This is the rear section of the left side frame of a small tracked carrier, and two are needed a year. Measure from the road wheel's axis and from the frame's outer face. The road wheel runs in a 30 x 55 x 13 mm bearing, shut in from inside by a 68 x 3 mm ring with three M3 threads on a 62 mm circle. The drive axis lies 84 mm behind and 132 mm above. There a housing with a 45 x 6 mm nose and a 58 mm flange comes from outside, and a 58 mm motor flange from inside seats 9 mm deep; both have four M3 holes on 52 mm. The middle section meets it 120 mm ahead, with 10 mm square bars, tapped M4 at 12 mm, reaching in 30 mm at heights 0 and 132. A cross arm lands 18 mm deep, 35 mm behind, with a 20 x 10 x 5 mm tenon at height 132 and M4 screws there (16 mm behind) and at height 55. The wheel brings 90 N, 14 mm outside the face; the drive 80 N and 4.3 N m. Grass may be damp.

Two axes, two rail joints and a cross arm have to be held in one plane, so I draw a flat truss and print it in PETG on its outer face. The bars then lie along the layers and the bearing seat stands upright.

Bars are 20 x 18 mm: two rails, a post between the axes and a brace. One rail alone would see 90 N x 120 mm / 1,100 mm³ = 10 MPa at its socket, well under PETG's 45 or so. The 10.4 mm sockets leave walls of 3.8 and 4.8 mm.

Both rings are 70 mm. The bearing seat has 18 crush ribs, so it needs no boring, and ends on a 2 mm shoulder. At the drive a 9 mm web stays between housing and motor flange. Four screws clamp it, and each carries 4.3 N m / (4 x 26 mm) = 41 N. The arm's screws go into heat-set inserts, which stand repeated tightening better than printed threads.

The part in FreeCAD (millimetres):

```python
"""Left rear truss. The origin lies on the outer face, 220 mm ahead of the road wheel's axis and level with it; x runs forward, y up and z inward."""

import math
import FreeCAD as App
import Part
from FreeCAD import Vector

ROAD_X = 220
END_X = 304
END_RISE = 132
TRUSS_T = 18
BAR = 20
RING_D = 70
SPLIT_X = 100
BRACE_X = 134
STOCK, STOCK_PLAY, SPLICE_L, SPLICE_HOLE = 10, 0.4, 60, 12  # square bar inside the rails
BIG_BEARING = (30, 55, 13, 38, 36)  # 6006-2RS: bore, outside, width, inner ring, the shoulder that this bears on
KEEPER_T = 3
KEEPER_CIRCLE = 62
KEEPER_RECESS = 70.6
BIG_THROAT = 49
PRESS, LEAD_IN, SLIP = 0.08, 0.5, 0.2  # fits of printed pieces
RIBS, RIB_ANGLE, RIB_H = 18, 5, 0.25  # crush ribs in the printed bearing seats
BRIDGE = 0.4  # the steps by which a printed ceiling closes in on a hole
ARM_X = 255
ARM_W = 20
FOOT_RISE = END_RISE * (ARM_X - ROAD_X) / (END_X - ROAD_X)
TAB_HOLE = 19
TENON_H = 10
TENON_L = 5
MOUNT_D = 58
MOUNT_CIRCLE = 52
MOTOR_DEPTH = 9
MOUNT_ROOM = 0.8
NOSE_D = 45
CLEAR = {3: 3.4, 4: 4.5, 5: 5.5}
INSERT_L = {4: 8, 5: 10}
ORIGIN, X_DIR, Z_DIR = Vector(0, 0, 0), Vector(1, 0, 0), Vector(0, 0, 1)


def bar(a, b):
    """A truss bar from node a to node b."""
    box = Part.makeBox(math.dist(a, b), BAR, TRUSS_T, Vector(0, -BAR / 2, 0))
    angle = math.degrees(math.atan2(b[1] - a[1], b[0] - a[0]))
    return box.rotated(ORIGIN, Z_DIR, angle).translated(Vector(a[0], a[1], 0))


def hole(d, deep):
    """A plain bore, down from the origin."""
    return Part.makeCylinder(d / 2, deep, Vector(0, 0, -deep))


def block(length, width, height, z=0):
    """A box centred on the z axis, up from z."""
    return Part.makeBox(length, width, height, Vector(-length / 2, -width / 2, z))


def square(x, y, size):
    """A square across the rail at height y, centred in its thickness."""
    h, z = size / 2, TRUSS_T / 2
    corners = [(-h, -h), (h, -h), (h, h), (-h, h), (-h, -h)]
    return Part.makePolygon([Vector(x, y + v, z + w) for v, w in corners])


def moved(tools, x, y, z):
    return [tool.translated(Vector(x, y, z)) for tool in tools]


def polar(tool, radius, count, start=0):
    """Copies of a tool, evenly spaced around the z axis."""
    tool = tool.translated(Vector(radius, 0, 0))
    return [tool.rotated(ORIGIN, Z_DIR, start + i * 360 / count) for i in range(count)]


def cut_all(shape, tools):
    for tool in tools:
        shape = shape.cut(tool)
    return shape.removeSplitter()


def seat(d, deep):
    """A bore with a lead-in, down from the origin."""
    lead = Part.makeCone(d / 2 - LEAD_IN, d / 2 + LEAD_IN, 2 * LEAD_IN, Vector(0, 0, -2 * LEAD_IN))
    return [hole(d, deep), lead]


def ribbed_seat(d, deep):
    """A bearing's seat as printed, down from the origin: only ribs grip the ring, and they give by what the bore comes out small."""
    gap = Part.makeCylinder((d - PRESS) / 2 + RIB_H, deep, Vector(0, 0, -deep), Z_DIR, 360 / RIBS - RIB_ANGLE)
    return seat(d - PRESS, deep) + polar(gap, 0, RIBS)


def insert_hole(m, deep):
    """The hole of a heat-set insert, with room for the screw's tip, down from the origin."""
    return [hole(m + 1, INSERT_L[m]), hole(m + 0.4, deep)]


def bridge_steps(d, span):
    """A slot along y and a square beyond it, up from the origin: straight bridges then carry a hole in a ceiling."""
    return [block(d, span, BRIDGE), block(d, d, 2 * BRIDGE)]


def bearing_seats(*centres):
    """Each bearing lies between a shoulder and its keeper."""
    tools = [Part.makeCylinder(KEEPER_RECESS / 2, KEEPER_T)]
    tools += ribbed_seat(*BIG_BEARING[1:3])
    tools.append(hole(BIG_THROAT, TRUSS_T))
    tools += polar(hole(CLEAR[3], TRUSS_T), KEEPER_CIRCLE / 2, 3, 90)
    return [tool for x, y in centres for tool in moved(tools, x, y, TRUSS_T - KEEPER_T)]


def splice_sockets(x, way):
    """Sockets in both rail ends at x, running that way, each with its screw hole."""
    mouth = STOCK + STOCK_PLAY
    tools = []
    for y in (0, END_RISE):
        tools.append(Part.Face(square(x, y, mouth)).extrude(Vector(way * (SPLICE_L / 2 + LEAD_IN), 0, 0)))
        lead = [square(x, y, mouth + 2 * LEAD_IN), square(x + way * LEAD_IN, y, mouth)]
        tools.append(Part.makeLoft(lead, True, True))
        tools += moved([hole(CLEAR[4], TRUSS_T)], x + way * SPLICE_HOLE, y, TRUSS_T)
        tools += moved(bridge_steps(CLEAR[4] + SLIP, mouth), x + way * SPLICE_HOLE, y, (TRUSS_T + mouth) / 2)
    return tools


def arm_seat(x, *ways):
    """Mortise and inserts for the cross arm at x, whose tab points one of those ways."""
    deep = TENON_L + SLIP
    tools = moved([block(ARM_W + 2 * SLIP, TENON_H + 2 * SLIP, deep, -deep)], x, END_RISE, TRUSS_T)
    for px, py in [(x + way * TAB_HOLE, END_RISE) for way in ways] + [(x, FOOT_RISE)]:
        tools += moved(insert_hole(4, 12), px, py, TRUSS_T)
    return tools


def end_truss(way):
    """What the rear (-1) and the front (1) section have in common."""
    road, end = (way * ROAD_X, 0), (way * END_X, END_RISE)
    bars = [
        bar((way * SPLIT_X, 0), road),
        bar((way * SPLIT_X, END_RISE), end),
        bar(road, end),
        bar(road, (way * BRACE_X, END_RISE)),
    ]
    rings = [Part.makeCylinder(RING_D / 2, TRUSS_T, Vector(x, y, 0)) for x, y in (road, end)]
    truss = bars[0].multiFuse(bars[1:] + rings).removeSplitter()
    tools = bearing_seats(road)
    tools += splice_sockets(way * SPLIT_X, way)
    tools += arm_seat(way * ARM_X, -way)
    return cut_all(truss, tools)


section = end_truss(-1)
motor = moved(seat(MOUNT_D + MOUNT_ROOM, TRUSS_T - MOTOR_DEPTH), -END_X, END_RISE, TRUSS_T)
nose = seat(NOSE_D + SLIP, MOTOR_DEPTH)
nose += polar(hole(CLEAR[3], MOTOR_DEPTH), MOUNT_CIRCLE / 2, 4)
nose = moved([tool.rotated(ORIGIN, X_DIR, 180) for tool in nose], -END_X, END_RISE, 0)

result = cut_all(section, motor + nose)
Part.show(result)
```
